Please design the low rail across the back of a game cabinet, where mains power comes in. Datum: the middle of its lower outer edge.

The rail stands upright, 255 high on the outside. A lift-out door rests on its top; the door's foot slopes 30°, lower on the inside, and must be kept from sliding outward. The side walls are 564 apart, with grooves 7 deep, 14.2 wide from the outer face and 237 long, and a Ø6 dowel hole at mid-length reaching 15.5 into each wall.

Left and right are as seen from the cabinet's front. Against the inner face goes a steel plate, 130 x 84 and 1.2 thick, centred 190 toward the left wall and 85 up, with four 4.2 x 16 tapping screws on 112 x 66. It carries the cord's bush (Ø17) 22 to the left of its centre and a fuse cap (Ø15, 10 high) 20 to the right, both used from outside. A line filter sits 60 left and 110 up, on two of the same screws, 66 apart. Allow for a tug on the cord. 2,000 a year.

Cord and fuse must be reached from outside without standing proud, so an 18 mm board helps: the 10 mm fuse cap stays inside its thickness. I use plywood, sawn and routed, painted black.

One window, 84 x 40 with round ends, serves both. It leaves about 12 mm above and below the fuse cap for fingers. The plate overlaps it all round, and a tug on the cord pulls the plate against the rail instead of off its screws.

The top edge is bevelled by 30°, high on the outside. The door's foot sits behind that lip and can't slide out until the door is lifted.

Six pilot holes, 2.8 mm wide and 15.5 deep, take the screws without breaking through to the outside. The ends have tenons 14 mm thick and 6.5 long, each placed by a dowel.

The part in CadQuery (millimetres):

```python
"""Bottom rail, drawn lying on its outer face.

x runs to the right as seen from the cabinet's front, y up the rail, z into the cabinet.
"""

from math import radians, tan
import cadquery as cq

SIDES = (-1, 1)


def grid(x, y):
    return [(i * x, j * y) for i in SIDES for j in SIDES]


WIDTH = 600
PLY = 18
HALF = WIDTH / 2 - PLY
SKIRT_Z = 5
TENON = 6.5
TENON_T = 14
SHOULDER = 20
CUT_R = 5.5
DOWEL_D = 6
DOWEL_IN = 22
PILOT = 2.8
PILOT_L = 15.5
HATCH_Z, HATCH_BEVEL = 260, 30
LENGTH = HATCH_Z - SKIRT_Z

LINE_FILTER = (-60, 110)
LINE_FILTER_SCREWS = [(-33, 0), (33, 0)]
MAINS = (-190, 85)
MAINS_WINDOW = (84, 40)
MAINS_SCREWS = grid(56, 33)
SCREWS = [(LINE_FILTER[0] + x, LINE_FILTER[1] + y) for x, y in LINE_FILTER_SCREWS]
SCREWS += [(MAINS[0] + x, MAINS[1] + y) for x, y in MAINS_SCREWS]

# A panel between the sides, with a dowelled tenon at each end and pilot holes in its inner face.
panel = (
    cq.Workplane("YZ")
    .polyline([(0, 0), (LENGTH, 0), (LENGTH - PLY * tan(radians(HATCH_BEVEL)), PLY), (0, PLY)])
    .close()
    .extrude(HALF + TENON, both=True)
)

shoulders = (
    cq.Workplane("XY")
    .pushPoints([(s * (HALF + SHOULDER), y) for s in SIDES for y in (-SHOULDER, LENGTH + SHOULDER)])
    .rect(2 * SHOULDER, 4 * SHOULDER)
    .extrude(PLY)
    .edges("|Z")
    .fillet(CUT_R)
)
panel = panel.cut(shoulders)

cheeks = (
    cq.Workplane("XY", origin=(0, 0, TENON_T))
    .pushPoints([(s * (HALF + TENON), LENGTH / 2) for s in SIDES])
    .rect(2 * TENON, LENGTH)
    .extrude(PLY)
)
panel = panel.cut(cheeks)

for s in SIDES:
    dowel = (
        cq.Workplane("YZ", origin=(s * (HALF + TENON), LENGTH / 2, TENON_T / 2))
        .circle(DOWEL_D / 2)
        .extrude(-s * (DOWEL_IN + 1))
    )
    panel = panel.cut(dowel)

pilots = (
    cq.Workplane("XY", origin=(0, 0, PLY))
    .pushPoints(SCREWS)
    .circle(PILOT / 2)
    .extrude(-PILOT_L)
)
window = cq.Workplane("XY").center(*MAINS).slot2D(*MAINS_WINDOW).extrude(PLY)

result = panel.cut(pilots).cut(window)
```
